- Slides 40 mm along a water cannon's barrel to change fog into a straight jet.
- Datum: the barrel's flange face, forward positive, in mm; sleeve drawn back.
- It rides on two plastic rings of 71.9 outside diameter and 9.7 width, at 69 and 151, over an O-ring at 138. The barrel ends at 160.
- A 44 baffle stands in front, up to 175. It throws the water outward as a cone, 60° from the axis, starting near radius 13 at 163.
- The actuator pushes with 400 N, 68 off the axis, through a bracket. The bracket bears on the sleeve at 135, with M4 screws at 9 to each side and 52 up.
- Keep ahead of 18, and within 76 of the axis below.
- Dirty water, grit.
- 40 a year.

Drawn back, the sleeve should break the sheet of water; pushed forward, gather it. The sheet reaches radius 50 at about 184, so I put the mouth there: 100 mm bore, ending at 190, with twelve slots 12 mm wide and deep that leave twelve teeth in its path. Behind the mouth a cone narrows to the 72 mm bore. Moved 40 mm forward, that bore catches the sheet and has about 20 mm left to turn it straight.

The bore runs from 22 to 160, so both rings stay covered at either end of the stroke. The push is off-centre, but with the rings 82 mm apart the sleeve jams only above a friction of 82 / (2 × 68) = 0.6, far more than plastic on anodised metal.

The tube part has a 5 mm wall. The head is 124 mm across, which gives a rear face at 135 for the two M4 threads. It is turned from 6061-T6 tube, the teeth are milled, and hard anodising resists the grit.

CAD program (build123d, mm):

```python
"""Pattern sleeve. Drawn back, its cone and teeth throw fog; pushed forward, its bore gathers the jet."""

from build123d import *

X, Y, Z = Vector(1, 0, 0), Vector(0, 1, 0), Vector(0, 0, 1)
SIDES = (-1, 1)  # left, right
CUT = Mode.SUBTRACT
UP = (Align.CENTER, Align.CENTER, Align.MIN)
PITCH = {3: 0.5, 4: 0.7, 5: 0.8, 6: 1, 8: 1.25, 10: 1.5, 12: 1.75, 16: 2}  # ISO metric coarse


def both(*points):
    """Each point (x, ...) on the left and on the right."""
    return [(side * p[0], *p[1:]) for p in points for side in SIDES]


BARREL_D = 72
SLEEVE_Z = 22
SLEEVE_D = 82
HEAD_Z = 135
HEAD_D = 124
MOUTH_D = 100
SLEEVE_END = 190
FOG_TEETH = 12
LUG_SCREWS = both((9, 52))


def frame(origin, z_dir=Z, x_dir=None):
    """A place whose z looks along z_dir."""
    z_dir = Vector(z_dir)
    return Plane(origin, x_dir=x_dir or (Y if abs(z_dir.X) > 0.9 else X - z_dir * z_dir.dot(X) / z_dir.length ** 2), z_dir=z_dir).location


def section(*corners):
    """The half section of a turned piece, through corners (diameter, z) or (diameter, z, chamfer)."""
    with BuildSketch(Plane.XZ) as sketch:
        with BuildLine():
            Polyline(*[(c[0] / 2, c[1]) for c in corners], close=True)
        make_face()
        for corner in corners:
            if len(corner) > 2:
                chamfer(sketch.vertices().sort_by_distance((corner[0] / 2, corner[1], 0))[0], corner[2])
    return sketch.sketch


def rod(d, z0, z1, mode=Mode.ADD):
    with Locations((0, 0, min(z0, z1))):
        Cylinder(d / 2, abs(z1 - z0), align=UP, mode=mode)


def slab(xs, ys, zs, mode=Mode.ADD):
    with Locations((min(xs), min(ys), min(zs))):
        Box(*[abs(b - a) for a, b in (xs, ys, zs)], align=Align.MIN, mode=mode)


def tapped(m, depth, places, pitch=None):
    """Blind tapped holes into the face at each place; the drill goes 2.5 pitches further."""
    pitch = pitch or PITCH[m]
    with Locations(*places):
        rod(m, -depth, 1, CUT)
        rod(m - pitch, -depth - 2.5 * pitch, 0, CUT)


with BuildPart() as sleeve:
    revolve(section((BARREL_D, SLEEVE_Z, 1), (SLEEVE_D, SLEEVE_Z, 1), (SLEEVE_D, HEAD_Z), (HEAD_D, HEAD_Z, 3), (HEAD_D, SLEEVE_END - 14), (HEAD_D - 10, SLEEVE_END), (MOUTH_D, SLEEVE_END),
                    (MOUTH_D, 174), (BARREL_D, 160)), Axis.Z)
    with PolarLocations(MOUTH_D / 2 - 4, FOG_TEETH):
        slab((0, 20), (-6, 6), (SLEEVE_END - 12, SLEEVE_END), CUT)
    tapped(4, 10, [frame((*p, HEAD_Z), -Z) for p in LUG_SCREWS])

result = sleeve.part
```
